Please design the middle section of a small servo's case, the part that has to get the motor's heat out: 2 W for long spells, 17.5 W for moments. Heights count from its lower face, x from its middle, all in mm.

It fills the 15.5 between two covers of 40.3×20.2, and each cover enters it with a lip of 38.5×18.4, 0.8 high. The motor, 16 across, stands at x -10, from 0.4 up past the top. A circuit board 0.8 thick is pushed up from below until its top is at 1.0; it covers x -1.6 to 15.45 and is 16.4 wide. A potentiometer hangs above it at x 4.6 to 15.6, within y ±4.4, down to 11.7; its two screw ears reach y ±8, but only at x 8.5 to 11.7. Four 1.7 screws run through at ±17.55, ±7.5. A rubber grommet leaves at the bottom edge of the +x end; its neck is 6.3×3.6 when free, and is to be squeezed by 0.3 each way. Yearly need: 20,000.

Heat decides the material, and a section that hardly changes over 15.5 mm decides the process: extruded 6063-T6, sawn, faced, milled and only then anodised.

The profile does most of the work. A 16.3 mm cradle surrounds the motor with a 0.15 mm gap for heat-sink paste. Beside it is an open bay with 1.6 mm outer walls. The four screw channels are open along one side, so the die needs no 2.2 mm mandrels.

Milling adds the rest. A rebate 1 mm deep in each end takes the covers' lips behind a 0.7 mm rim. The lower one also sets the board's height, since the board bears on the cut ends of the cradle and of two ribs. A notch of 6 x 3.3 mm lets the grommet out. Six grooves per side, 1.3 mm wide and 0.3 mm deep, add 6 x 0.6 / 15.5 = 23% to the side surface, though grooves so shallow add little to the cooling. They are milled before anodising, with the rebates and the notch, and so take the wall's coat and colour. Cut after it, they would stay bright, and in still air that would lose more heat than they win: bare aluminium has an emissivity of about 0.1, the anodised wall 0.8, and the grooves take up 6 x 1.3 / 15.5 = 50% of each side.

CAD program (FreeCAD, mm):

```python
"""Middle case."""

import math

import FreeCAD as App
import Part
from FreeCAD import Vector

CASE_L, CASE_W, CASE_R = 40.3, 20.2, 1.3
BOTTOM_H = 2.8
MIDDLE_H = 15.5
MIDDLE_Z = BOTTOM_H
SEAM = 0.15
SCREW_INSET = 2.6
SCREW_X, SCREW_Y = CASE_L / 2 - SCREW_INSET, CASE_W / 2 - SCREW_INSET
LIP_R = 1.1
CENTRES, OUTPUT_CENTRES = 9.2, 10.9
OUTPUT_X = 10.1
CENTRE_X = OUTPUT_X - OUTPUT_CENTRES
MOTOR_X = CENTRE_X - CENTRES
MIDDLE_INSET, RIM_T, REBATE_H, MIDDLE_WALL = 0.1, 0.7, 1, 1.6
MIDDLE_L, MIDDLE_W = CASE_L - 2 * MIDDLE_INSET, CASE_W - 2 * MIDDLE_INSET
GROOVES, GROOVE_W, GROOVE_PITCH, GROOVE_DEPTH = 6, 1.3, 2.3, 0.3
CRADLE_D, CRADLE_T, PROFILE_R = 16.3, 1.2, 0.4  # heat-sink paste fills the gap round the motor
CHANNEL_D, CHANNEL_MOUTH, CHANNEL_X, CHANNEL_Y = 2.2, 1.5, 16.8, 4.8
STOP_RIB_X, STOP_RIB_T, STOP_RIB_Y = 14, 1.2, 7.2
BOARD_TOP_Z = MIDDLE_Z + REBATE_H
CORE_D = 1.3
LEAD_Z = BOARD_TOP_Z + CORE_D / 2
NOTCH_W, NOTCH_H = 6, 2 * (LEAD_Z - MIDDLE_Z)
SIDES = (-1, 1)


def upright_edges(shape):
    return [edge for edge in shape.Edges if edge.BoundBox.ZLength > SEAM]


def case_outline(z, height, inset, radius):
    """A block from z up, with the case's outline drawn in by inset."""
    length, width = CASE_L - 2 * inset, CASE_W - 2 * inset
    block = Part.makeBox(length, width, height, Vector(-length / 2, -width / 2, z))
    return block.makeFillet(radius, upright_edges(block))


def screw_holes(d, height):
    return [Part.makeCylinder(d / 2, height, Vector(i * SCREW_X, j * SCREW_Y, 0)) for i in SIDES for j in SIDES]


def middle_profile():
    """The extruded section: a cradle for the motor, a bay with two ribs that the board bears on, and four open screw channels"""
    bay_end, bay_y = MIDDLE_L / 2 - MIDDLE_WALL, MIDDLE_W / 2 - MIDDLE_WALL
    cradle_r = CRADLE_D / 2 + CRADLE_T
    rib_start, rib_end = STOP_RIB_X - STOP_RIB_T / 2, STOP_RIB_X + STOP_RIB_T / 2
    half = [
        Vector(MOTOR_X + math.sqrt(cradle_r**2 - bay_y**2), bay_y, 0),
        Vector(rib_start, bay_y, 0),
        Vector(rib_start, STOP_RIB_Y, 0),
        Vector(rib_end, STOP_RIB_Y, 0),
        Vector(rib_end, bay_y, 0),
        Vector(CHANNEL_X, bay_y, 0),
        Vector(CHANNEL_X, CHANNEL_Y, 0),
        Vector(bay_end, CHANNEL_Y, 0),
    ]
    points = half + [Vector(p.x, -p.y, 0) for p in reversed(half)]
    cradle = Part.Arc(points[-1], Vector(MOTOR_X + cradle_r, 0, 0), points[0]).toShape()
    outline = Part.Wire(Part.makePolygon(points).Edges + [cradle])
    bay = Part.Face(outline).extrude(Vector(0, 0, MIDDLE_H))
    corners = [
        edge
        for edge in upright_edges(bay)
        if edge.CenterOfMass.x < STOP_RIB_X + STOP_RIB_T or abs(edge.CenterOfMass.y) < SCREW_Y
    ]
    bay = bay.makeFillet(PROFILE_R, corners)

    cuts = [bay, Part.makeCylinder(CRADLE_D / 2, MIDDLE_H, Vector(MOTOR_X, 0, 0))]
    cuts += screw_holes(CHANNEL_D, MIDDLE_H)
    for j in SIDES:
        mouth = Part.makeBox(CRADLE_D / 2, CHANNEL_MOUTH, MIDDLE_H, Vector(0, -CHANNEL_MOUTH / 2, 0))
        mouth = mouth.rotated(Vector(0, 0, 0), Vector(0, 0, 1), -45 * j)
        cuts.append(mouth.translated(Vector(-SCREW_X, j * SCREW_Y, 0)))
    return case_outline(0, MIDDLE_H, MIDDLE_INSET, CASE_R).cut(cuts).removeSplitter()


case = middle_profile()
ends = [face for face in case.Faces if face.BoundBox.ZLength < SEAM]
case = case.makeChamfer(SEAM, [edge for end in ends for edge in end.OuterWire.Edges])

# A rebate in each end takes a cover's lip
cuts = [case_outline(z, REBATE_H, MIDDLE_INSET + RIM_T, LIP_R) for z in (0, MIDDLE_H - REBATE_H)]

# Cooling grooves along both sides, milled before anodising: left bright, they would radiate too little
for j in SIDES:
    for i in range(GROOVES):
        z = MIDDLE_H / 2 + (i - (GROOVES - 1) / 2) * GROOVE_PITCH
        corner = Vector(-MIDDLE_L / 2, j * MIDDLE_W / 2 - GROOVE_DEPTH, z - GROOVE_W / 2)
        cuts.append(Part.makeBox(MIDDLE_L, 2 * GROOVE_DEPTH, GROOVE_W, corner))

# Notch for the lead's grommet
cuts.append(
    Part.makeBox(4 * MIDDLE_WALL, NOTCH_W, NOTCH_H, Vector(MIDDLE_L / 2 - 2 * MIDDLE_WALL, -NOTCH_W / 2, 0))
)

result = case.cut(cuts).removeSplitter()
Part.show(result)
```
